- Job: end a flexible vacuum coupling and clamp it to an ISO-K 63 line. Depths run from the sealing face.
- Standard outline: 95 mm across, 12 thick.
- Centring ring: its 69.7 mm lip needs a recess 70 across and 4.5 deep. Its O-ring seals on the flat face outside that, Ra 0.8 µm or finer.
- Claw clamps: hook behind the rim, inside 90 across, down to depth 10.
- Bolt collar: held by a 3 mm wire ring in the rim, centred at depth 5, seated on 92 across.
- Neck: a stainless 304 tube of 60.2 bore. Its end, 62.6 outside with a 0.5 mm chamfer on the outer edge, sits at depth 7; from depth 10 it widens to 63.4. The joint must be leaktight and trap no gas.
- Load: 490 N along the axis, besides the clamping.
- Inside: 10⁻⁸ mbar to 0.5 bar gauge, dry exhaust; −20 to 150 °C.
- Quantity: 2,000 a year.

Most of this ring is fixed by the clamps and the centring ring. What remains open is the joint to the neck and the way it is cut.

I use stainless 304, which welds to the neck without filler and needs no coating in vacuum. Every surface is round about one axis, so it is turned from hollow bar. The back, rim and socket come first. The sealing face and the 70 mm recess are cut last, in one holding, so that they run true to each other; the face is held to Ra 0.4 µm.

The socket is 62.7 mm across, 0.1 over the neck, and 3 mm deep, from the claw recess to depth 7. The bore matches the neck's 60.2 mm, so the seam lies flush and a torch reaches it through the mouth. Welded there, the socket's gap opens to the air behind.

Between the two recesses 5.5 mm of metal remains. Inside corners are R0.4 for stock tools, and exposed edges are broken by 0.3 mm.

The model, in build123d:

```python
"""Flange. The sealing face lies on z = 0."""

from build123d import *

EDGE = 0.3  # broken edges
CORNER_R = 0.4  # turned inside corners
FLANGE_D, FLANGE_T = 95, 12
RECESS_D, RECESS_DEPTH = 70, 4.5  # takes the ISO 63 centring ring
CLAW_D, CLAW_DEPTH = 90, 2  # the back is sunk from here to the neck, and the claw clamps hook behind the rim
WIRE_R, WIRE_AT = 1.5, 5  # groove in the rim, for the retaining ring of an ISO-F bolt collar
SOCKET_D = 62.7
SOCKET_AT = 7  # sealing face to the seam in the bore
BORE = 60.2


def rings(piece, *places):
    """The circular edges at each (diameter, z)."""
    return [edge for edge in piece.edges().filter_by(GeomType.CIRCLE) for d, z in places
            if abs(2 * edge.radius - d) + abs(edge.arc_center.Z - z) < 0.01]


claw_z = FLANGE_T - CLAW_DEPTH
with BuildPart() as flange:
    with BuildSketch():
        Circle(FLANGE_D / 2)
    extrude(amount=FLANGE_T)
    with Locations(-Plane.XY):
        CounterBoreHole(BORE / 2, RECESS_D / 2, RECESS_DEPTH)
    with Locations((0, 0, FLANGE_T)):
        CounterBoreHole(SOCKET_D / 2, CLAW_D / 2, CLAW_DEPTH, FLANGE_T - SOCKET_AT)
    with Locations((0, 0, WIRE_AT)):
        Torus(FLANGE_D / 2, WIRE_R, mode=Mode.SUBTRACT)
    fillet(rings(flange, (RECESS_D, RECESS_DEPTH), (SOCKET_D, SOCKET_AT), (CLAW_D, claw_z)), CORNER_R)
    fillet(rings(flange, (FLANGE_D, WIRE_AT - WIRE_R), (FLANGE_D, WIRE_AT + WIRE_R)), EDGE)
    chamfer(rings(flange, (FLANGE_D, 0), (RECESS_D, 0), (BORE, RECESS_DEPTH), (SOCKET_D, claw_z)), EDGE)
    chamfer(flange.edges().group_by(Axis.Z)[-1], EDGE)

result = flange.part
```
